A toothed belt pulls sideways on a motor shaft. This part supports the pulley's outer end. Thirty a year, the same for two kinds of axis. Datum: the pulley's axis on the mounting face; x points along the belt, z away from the face.

- The pulley is 40 mm in diameter and ends at z = 31. A 10 x 22 x 6 mm bearing sits in it from z = 25 to 31.
- The belt leaves towards +x, its back at y = ±20.3.
- The pull on the bearing is up to 600 N towards +x.
- The mounting plate is 8 or 10 mm thick.
- Covers limit the room to y = ±36. The ceiling is at z = 32.5 beyond y = ±26, at 35.5 between ±17.5 and ±26, and at 41 in the middle.
- It goes on after pulley and belt.

The part has to straddle the pulley and hold a stub in its bearing. It is one block, milled from 6061 and anodised, because two legs and a roof in one piece keep the stub square.

The opening is 43 mm wide and 31.5 mm high. That clears the pulley by 1.5 mm at each side and 0.5 mm on top, and the belt by 1.2 mm.

The outside follows the covers in three steps: 70 mm wide to z = 31.5, 51 mm to 35 and 30 mm to 40. The last step leaves 8.5 mm of metal around the stub. Its hole is reamed to 9.97 mm for a pressed 10 mm dowel, which reaches down through the bearing.

The legs run from x = -12 to 15, longer towards the pull. Four M4 screws at x = -5 and 9 hold them. The tipping moment, 600 N x 28 mm = 17 N m, puts about 390 N on each rear screw.

The model, in OpenSCAD:

```openscad
// Pulley bridge.
// It stands over a drive pulley; its stub carries the bearing in the pulley's
// outer end, and so the pull of the belt.

$fn = 96;
eps = 0.01;

// M4 screws
CLEARANCE = 4.5;
COUNTERBORE = 7.5;
SUNK = 4.5;

BRIDGE_XS = [-12, 15];
BRIDGE_SPAN = 43;
BRIDGE_ROOF = 31.5;
BRIDGE_SCREWS = [for (x = [-5, 9], y = [-30, 30]) [x, y]];
// width and height
BRIDGE_LEGS = [70, 31.5];
BRIDGE_DECK = [51, 35];
BRIDGE_CROWN = [30, 40];
STUB_HOLE = 9.97;

module profile() {
    difference() {
        for (size = [BRIDGE_LEGS, BRIDGE_DECK, BRIDGE_CROWN])
            translate([-size[0] / 2, 0])
                square(size);
        translate([-BRIDGE_SPAN / 2, -eps])
            square([BRIDGE_SPAN, BRIDGE_ROOF + eps]);
    }
}

// Hole down from the origin, open at the top
module bore(d, depth) {
    translate([0, 0, -depth])
        cylinder(d = d, h = depth + eps);
}

module counterbored(depth) {
    bore(CLEARANCE, depth);
    bore(COUNTERBORE, SUNK);
}

module pulley_bridge() {
    difference() {
        translate([BRIDGE_XS[0], 0, 0])
            rotate([90, 0, 90])
                linear_extrude(BRIDGE_XS[1] - BRIDGE_XS[0])
                    profile();
        translate([0, 0, BRIDGE_CROWN[1]])
            bore(STUB_HOLE, BRIDGE_CROWN[1]);
        for (spot = BRIDGE_SCREWS)
            translate([spot[0], spot[1], BRIDGE_LEGS[1]])
                counterbored(BRIDGE_LEGS[1] + eps);
    }
}

pulley_bridge();
```
